- Job: hold a drone's circuit boards on the end of a plumb rod, 1 mm square, that comes down from the hub.
- Datum: centre of a 2.3 mm hole in the control board, on its underside. The board is 0.2 mm thick and must sit tilted 5° from level.
- A receiver board 0.075 mm thick hangs from the control board, square to it, on the low side. Its rear face is 2.2 mm from the datum and should be backed, so that the boards cannot turn on the rod.
- The rod passes down through the hole and ends 1.5 mm below the datum.
- Load: boards of about 0.8 g, so 8 mN at rest, and more in a landing.
- The part is added from below, after the boards are soldered together.
- 20 a year; each milligram counts.

Height, heading and tilt all have to come from this one piece, because nobody can hold all three by eye while glue sets. Resin printing makes the small square socket and its 5° lean in one go.

A boss of 2.2 mm diameter rises 0.5 mm through the board's hole and centres it. A flange 3.2 mm across and 0.4 mm thick carries the board from below. The socket is 1.05 mm square, leaned 5° to the flange, so a plumb rod tilts the board. Its floor lies 1.5 mm below the datum and stops the rod at the right height; a 0.15 mm lead-in helps it start.

Toward the receiver the flange runs on to a wall 3.2 mm wide and 2 mm high, whose face lies 2.2 mm from the datum. A web ties it to the boss. Boss and wall end level, so the part is printed standing on them and flange top and socket stay free of support marks.

The part in CadQuery (millimetres):

```python
"""Hanger seat. Carries the control board on its flange, centred by a spigot and clocked by a wall that backs the twin receiver."""

import cadquery as cq

GLUE, FINE_GLUE = 0.1, 0.05     # the spigot's play in the board's hole, and its chamfer; the rod's play in its socket
HUB_WALL = 0.4
LEAD_IN = 0.15
HANGER_W = 1
BOARD_TILT = 5
SPIGOT_D, SPIGOT_H, FLANGE_D, SEAT_DROP, HANGER_SINK = 2.2, 0.5, 3.2, 2, 1.5    # the hanger's seat
TWIN_Y = -2.2
ON_BASE = (True, False, False)


def rod_socket(mouth, depth):
    """The room for one end of the hanger, with its lead-in, sunk from the plane given."""
    width = HANGER_W + FINE_GLUE
    room = cq.Workplane(mouth).rect(width, width).extrude(-depth)
    lead_in = (
        cq.Workplane(mouth)
        .workplane(offset=-LEAD_IN)
        .rect(width, width)
        .workplane(offset=2 * LEAD_IN)
        .rect(width + 4 * LEAD_IN, width + 4 * LEAD_IN)
        .loft(ruled=True)
    )
    return room.union(lead_in)


# it lies under the board and behind the receiver
seat = (
    cq.Workplane("XY", origin=(0, 0, -SEAT_DROP))
    .circle(SPIGOT_D / 2)
    .extrude(SEAT_DROP + SPIGOT_H)
    .faces(">Z")
    .edges()
    .chamfer(GLUE)
)
flange = (
    cq.Workplane("XY")
    .moveTo(-FLANGE_D / 2, TWIN_Y)
    .lineTo(FLANGE_D / 2, TWIN_Y)
    .lineTo(FLANGE_D / 2, 0)
    .threePointArc((0, FLANGE_D / 2), (-FLANGE_D / 2, 0))
    .close()
    .extrude(-HUB_WALL)
)
# wall, and the web that ties it to the boss
foot = cq.Workplane("XY", origin=(0, TWIN_Y, -SEAT_DROP))
wall = foot.box(FLANGE_D, HUB_WALL, SEAT_DROP, centered=ON_BASE)
web = foot.box(HUB_WALL, -TWIN_Y, SEAT_DROP, centered=ON_BASE)
seat = seat.union(flange).union(wall.union(web))

# the socket stands plumb, and so sets the boards' tilt
socket = rod_socket(cq.Plane(origin=(0, 0, SPIGOT_H)), SPIGOT_H + HANGER_SINK)
result = seat.cut(socket.rotate((0, 0, 0), (1, 0, 0), -BOARD_TILT))
```
